The dust bin of a robot vacuum drops into this part and is lifted out by hand; 40,000 are needed a year. From the middle of the bin's underside (x sideways, y rearward, z up), the bin measures 142 x 75 mm there, widens by 3° a side up to z 67, and has a small moulding stub under its middle; a latch 20 mm wide swings in front of its rim and hangs down to z 45, and hinge ears stand behind it at x ±56 to ±66, round an axis at (y 44.5, z 67). Ribs of the robot's floor lie at z -2 and the top shell at z 67.6, with 2.9 x 9.5 mm thread-forming screws at (±81.5, 21.5) and (±30, -48); an air duct 67 x 23 mm meets the bin's front, centred at z 20, and a hood 107 mm wide meets its rear from z 35 to 65.

The well guides the bin, keeps stray dust out of the electronics and is screwed to the top shell. All of that is one deep tub, moulded in ABS.

- Its walls lean 3° like the bin's, with 1 mm of room at the sides. The bin centres itself as it goes down and comes free as soon as it is lifted; the same lean releases the moulding.
- Walls are 2.4 mm thick, and 2 mm round the pockets. The 2 mm floor rests on the robot's ribs, so it can be thin.
- A dimple, 12 mm wide and 0.7 mm deep, clears the stub under the bin, which so sits flat.
- The front notch is open downward and the rear one upward. The tub can be lowered over the duct, and the hood lowered into the tub. By themselves, though, both would let dust out: the front notch stays open under the duct, 71 mm wide and 9 mm high, and the rear one over the hood, 2.6 mm high. Slits up to 3 mm wide are also left beside duct and hood, and the hinge ears' pockets open into those beside the hood. Before the tub is made, the designers of duct and hood must add two collars of soft foam, which close all this: one glued round the duct's end, 73 mm wide, 8 mm thick and 3 mm proud of it, which reaches 12 mm below the duct and 3 mm above it; and one over the hood's top and down its sides, cut to fit its rounded shoulders, 112 mm wide and 4 mm higher than the hood, which reaches 12 mm back from the hood's front edge and so closes the pockets' open ends too. The hinge ears may brush its edges, which soft foam allows. Only 0.6 mm is then left, under the hood.
- Three pockets at the rim give room to the latch and the hinge ears.
- Four lugs, 9 mm deep, take the screws from the top shell.

CAD program (FreeCAD, mm):

```python
"""Bin well. The origin lies 33.5 mm in front of the middle of the bin's underside and 19 mm below it."""

import math
import FreeCAD as App
import Part
from FreeCAD import Vector

SIDES = {"left": 1, "right": -1}
WALL = 2.4
THIN = 2
DRAFT, FINE, SHUT = 1, 0.6, 3  # degrees on walls, on posts and seats, and where a mould's halves shut on each other
COVE = 1
PILOT_D = 2.3
DUCT_X = 30
DUCT_Z = (31, 47)
WELL_X, WELL_Y, WELL_Z, WELL_R, LEAN = 72, (-5, 72), (17, 86.6), 8, 3  # inside at its floor; all its walls lean out
BIN_Z, BIN_GAP = (19, 86), 1
BIN_GATE, GATE_DIMPLE = (0, sum(WELL_Y) / 2), (12, 0.7)  # the well's floor is dimpled under the bin's gate
WELL_SCREWS, WELL_LUG = [(81.5, 55), (-81.5, 55), (30, -14.5), (-30, -14.5)], 6.4
FILTER_X = 50
FILTER_Z = (57, 81)
COVER_HINGE = (78, BIN_Z[1])
KNUCKLE_X = 61
CATCH_Z = 70
CATCH_TAB = 20


def polar(r, degrees, about=(0, 0)):
    return (about[0] + r * math.cos(math.radians(degrees)), about[1] + r * math.sin(math.radians(degrees)))


def slope(degrees):
    return math.tan(math.radians(degrees))


def wrap(centres, r, z):
    """The wire at height z of a band laid anticlockwise round circles of radius r."""
    afters = centres[1:] + centres[:1]
    ways = [math.degrees(math.atan2(b[1] - a[1], b[0] - a[0])) - 90 for a, b in zip(centres, afters)]
    edges = []
    for k, (at, after) in enumerate(zip(centres, afters)):
        come, go = ways[k - 1], ways[k]
        if r:
            half = (go - come) % 360 / 2
            edges.append(Part.Arc(*(Vector(*polar(r, a, at), z) for a in (come, come + half, go))).toShape())
        edges.append(Part.LineSegment(Vector(*polar(r, go, at), z), Vector(*polar(r, go, after), z)).toShape())
    return Part.Wire(edges)


def rect(x0, x1, y0, y1, z, r=0, grow=0):
    """The outline of a rectangle at height z, moved out by grow."""
    x0, x1 = sorted((x0, x1))
    inset = r - grow - r if not r else r
    r = r + grow if r else 0
    return wrap([(x0 + inset, y0 + inset), (x1 - inset, y0 + inset),
                 (x1 - inset, y1 - inset), (x0 + inset, y1 - inset)], r, z)


def link(a, b, d, z):
    return wrap([a, b], d / 2, z)


def loft(*wires):
    return Part.makeLoft(list(wires), True, True)


def pad(size, r, grow, z0, z1, draft=DRAFT):
    """A rounded rectangle from z0, where it has its size, to z1; the draft narrows it on the way."""
    return loft(rect(*size, z0, r, grow), rect(*size, z1, r, grow - abs(z1 - z0) * slope(draft)))


def round_end(solid, z, r):
    """Rounds the edges that lie at height z."""
    return solid.makeFillet(r, [e for e in solid.Edges if abs(e.CenterOfMass.z - z) < 0.01])


def notch_room(size, floor, mouth):
    """A notch that measures size (x0, x1, y0, y1) at its floor, and leans open toward its mouth."""
    return pad(size, 0, abs(mouth - floor) * slope(SHUT), mouth, floor, SHUT)


def pilots(places, z0, z1, lead=0.3):
    """Cored holes for thread-forming screws, which enter at z0, the upper end, with a lead-in."""
    mouth = (PILOT_D + 0.1) / 2
    end = mouth - (z0 - z1) * slope(FINE)
    holes = []
    for x, y in places:
        holes.append(Part.makeCone(end, mouth, z0 - lead - z1, Vector(x, y, z1)))
        holes.append(Part.makeCone(mouth, mouth + lead, lead, Vector(x, y, z0 - lead)))
    return holes


def wall_y(y, z, way):
    """Where a wall of the bin well, at y on its floor, has leant to at height z."""
    return y + way * (z - BIN_Z[0]) * slope(LEAN)


def well_plan(z, grow=0):
    return rect(-WELL_X, WELL_X, *WELL_Y, z, WELL_R, grow + (z - BIN_Z[0]) * slope(LEAN))


BIN_FRONT = wall_y(WELL_Y[0], BIN_Z[1], -1) + BIN_GAP
WELL_POCKETS = [((-CATCH_TAB / 2 - 2.5, CATCH_TAB / 2 + 2.5, BIN_FRONT - 7.2, 0), CATCH_Z - 8),  # plan and floor of the room for the bin's latch and hinges
                *(((s * FILTER_X, s * (KNUCKLE_X + 6.5), WELL_Y[1] - 4, COVER_HINGE[0] + 4.5), BIN_Z[1] - 10) for s in SIDES.values())]


def well_body(inset, z0, z1):
    return loft(well_plan(z0, inset), well_plan(z1, inset))


def well_notches():
    """Room for the chamber's duct, open downward, and for the hood, open upward, each with its collar of foam."""
    return [notch_room((-DUCT_X - 4.2, DUCT_X + 4.2, WELL_Y[0] - 7, WELL_Y[0] - 0.8), DUCT_Z[1] + 4.4, WELL_Z[0] - 1),
            notch_room((-FILTER_X - 4, FILTER_X + 4, WELL_Y[1] + 0.7, WELL_Y[1] + 14), FILTER_Z[0] - 3.6, WELL_Z[1])]


z0, z1 = WELL_Z
well = round_end(well_body(WALL, z0, z1), z0, COVE + THIN)
ties = [(x - math.copysign(4, x), y) if abs(x) > WELL_X else (x, y + 4) for x, y in WELL_SCREWS]
lugs = [loft(link(at, tie, WELL_LUG, z1), link(at, tie, WELL_LUG - 2 * 9 * slope(DRAFT), z1 - 9))
        for at, tie in zip(WELL_SCREWS, ties)]
well = well.fuse(lugs).removeSplitter()
for size, floor in WELL_POCKETS:
    well = well.fuse(pad(size, 1, THIN, z1, floor - THIN)).removeSplitter()
    well = well.cut(pad(size, 1, 0, z1, floor))
well = well.cut(round_end(well_body(0, BIN_Z[0], z1), BIN_Z[0], COVE))
gate_r, gate_depth = GATE_DIMPLE[0] / 2, GATE_DIMPLE[1]
well = well.cut(Part.makeCone(gate_r - gate_depth * slope(70), gate_r, gate_depth,
                              Vector(*BIN_GATE, BIN_Z[0] - gate_depth)))
well = well.cut(well_notches())
well = well.cut(pilots(WELL_SCREWS, z1, z1 - 9))

result = well.removeSplitter()
Part.show(result)
```
